- First reduction in the gearbox of a floor robot's drive wheel: it takes the motor's torque and passes it to the next gear.
- Heights are from the gear case's motor-side face.
- It turns on a fixed 2 mm steel pin, 11 mm from the motor shaft. Round the pin a case boss of 4.4 mm ends at 4.45; a cover boss faces it at 9.35.
- Driven by an acetal pinion: module 0.5, 12 teeth, shifted by +0.3 modules, from 2.4 to 5.8.
- Drives an acetal wheel: module 0.5, 35 teeth, shifted by -0.3, from 6 to 9, on a shaft 12 mm from the pin.
- Pressure angle 20°.
- Motor: 4,860 rpm; 3.9 mN m running, 18 stalled.
- Greased, closed case. Two a robot: 200,000 a year.

The shaft distances settle the teeth: 2 × 11/0.5 - 12 = 32 for the wheel, and 2 × 12/0.5 - 35 = 13 for the pinion. The wheel is shifted by -0.3 and the pinion by +0.3 modules, so both distances hold, and the 13 teeth aren't undercut.

Wheel and pinion are one precision moulding, so no joint carries torque. Both neighbours are acetal; PA6 wears less against acetal than acetal does against itself.

At a stall the gear carries 18 × 32/12 = 48 mN m, or 15 N at the pinion's 3.25 mm pitch radius. Over 3 mm of engaged width, with a form factor of 0.3, that is about 33 MPa, and only briefly.

The case's boss reaches into the wheel, so the wheel is hollowed to 4.8 mm across, up to 4.6. From there to 9.2 a 2.12 mm bore runs on the pin, with 0.15 mm of play at each end. A chamfer helps it onto the pin.

The part in build123d (millimetres):

```python
"""First gear."""

import math
from build123d import *

DRAFT = 0.6


def polar(radius, angle, centre=(0, 0)):
    return centre[0] + radius * math.cos(math.radians(angle)), centre[1] + radius * math.sin(math.radians(angle))


WHEEL_STAGES = [(0.5, 12, 32), (0.5, 13, 35), (0.8, 12, 33), (0.8, 12, 36)]
SHIFT, TOOTH_THINNING = 0.3, 0.08  # in modules
TIERS = [(2.6, 5.6), (6, 9), (9.4, 13.4)]  # the three layers of gears in a case
COVER_TOP = 16
GEAR_PIN = 2
PIN_BOSS = 4.4
PIN_SEAT = 4.6
LEAD_IN = 0.4


def disc(radius, at=(0, 0)):
    with BuildSketch() as sketch:
        with Locations(at):
            Circle(radius)
    return sketch.sketch


def outline(*corners):
    """A polygon of corners (x, y), or (x, y, radius) where one is rounded."""
    points = [corner[:2] for corner in corners]
    area = sum(a[0] * b[1] - b[0] * a[1] for a, b in zip(points, points[1:] + points[:1]))
    with BuildSketch() as sketch:
        Polygon(*(points if area > 0 else points[::-1]), align=None)
        for x, y, *radius in corners:
            if radius and radius[0]:
                fillet(sketch.vertices().sort_by_distance((x, y, 0))[0], radius[0])
    return sketch.sketch


def teeth(module, count, pinion):
    """Involute teeth of 20 degrees. A pinion has a tooth toward +x, a wheel a gap toward -x."""
    shift, pressure = SHIFT if pinion else -SHIFT, math.radians(20)
    pitch = module * count / 2
    base, tip, root = pitch * math.cos(pressure), pitch + module * (1 + shift), pitch - module * (1.25 - shift)
    involute = lambda angle: math.tan(angle) - angle
    thick = (math.pi / 2 + 2 * shift * math.tan(pressure) - TOOTH_THINNING) / count + involute(pressure)
    half = lambda radius: math.degrees(thick - involute(math.acos(min(base / radius, 1))))
    low = max(base, root)
    flank, step = (low, (low + tip) / 2, tip), 360 / count
    edges = []
    for k in range(count):
        middle = k * step + (0 if pinion else 180 + step / 2)
        up = [polar(radius, middle - half(radius)) for radius in flank]
        down = [polar(radius, middle + half(radius)) for radius in flank[::-1]]
        gap = [down[-1], polar(root, middle + half(low)), polar(root, middle + step - half(low)), polar(low, middle + step - half(low))]
        edges += [Edge.make_three_point_arc(*up), Edge.make_line(up[-1], down[0]), Edge.make_three_point_arc(*down)]
        edges += [Edge.make_line(a, b) for a, b in zip(gap, gap[1:]) if math.dist(a, b) > 1e-6]
    return Face(Wire(edges))


def prism(sketch, start, end, draft=DRAFT, on=Plane.XY):
    """The solid of a sketch drawn at start, narrowing by the draft on its way to end."""
    base, way = on.offset(start), on.z_dir * math.copysign(1, end - start)
    solids = [Solid.extrude(base * face, way * abs(end - start)) for face in sketch.faces()]
    if draft:
        walls = lambda solid: [face for face in solid.faces() if abs(face.normal_at().dot(way)) < 0.5]
        solids = [solid.draft(walls(solid), Plane(base.origin, z_dir=way), draft) for solid in solids]
    return Part(solids)


def revolved(*profile, on=Plane.XY):
    """The solid of a profile of (radius, height) corners."""
    return on * Solid.revolve(Plane.XZ * outline(*profile).face(), 360, Axis.Z)


def pad(sketch, start, end, draft=DRAFT, on=Plane.XY, within=None, mode=Mode.ADD):
    solid = prism(sketch, start, end, draft, on)
    add(solid & within if within else solid, mode=mode)


def pocket(sketch, start, end, draft=DRAFT, on=Plane.XY, within=None):
    pad(sketch, start, end, draft, on, within, Mode.SUBTRACT)


def plate(sketch, start, end, on=Plane.XY):
    pad(sketch, start, end, 0, on)


def cut(sketch, start, end, on=Plane.XY):
    pocket(sketch, start, end, 0, on)


def bore(diameter, start, end, on=Plane.XY, at=(0, 0)):
    cut(disc(diameter / 2, at), start, end, on)


def turn(*profile, within=None, mode=Mode.ADD):
    solid = revolved(*profile)
    add(solid & within if within else solid, mode=mode)


def lead_in(diameter, mouth, way, size=LEAD_IN):
    """The chamfer of a hole that runs from its mouth up (1) or down (-1)."""
    turn((0, mouth), (diameter / 2 + size, mouth), (diameter / 2 - 0.1, mouth + way * (size + 0.1)), (0, mouth + way * (size + 0.1)), mode=Mode.SUBTRACT)


CLUSTERS = [(TIERS[0], (TIERS[0][1], TIERS[1][1] + 0.2)), (TIERS[1], (TIERS[1][1], TIERS[2][1] + 0.2)), (TIERS[2], (TIERS[0][0] - 0.1, TIERS[2][0]))]
CLUSTER_SPANS = [(max(min(wheel + pinion), PIN_SEAT), max(wheel + pinion)) for wheel, pinion in CLUSTERS]
stage = 0

(module, _, count), (next_module, next_count, _) = WHEEL_STAGES[stage:stage + 2]
with BuildPart() as part:
    plate(teeth(module, count, False), *CLUSTERS[stage][0])
    plate(teeth(next_module, next_count, True), *CLUSTERS[stage][1])
    bore(GEAR_PIN + 0.12, 0, COVER_TOP)
    bore(PIN_BOSS + 0.4, 0, PIN_SEAT)
    lead_in(GEAR_PIN + 0.12, CLUSTER_SPANS[stage][0], 1, 0.3)

result = part.part
```
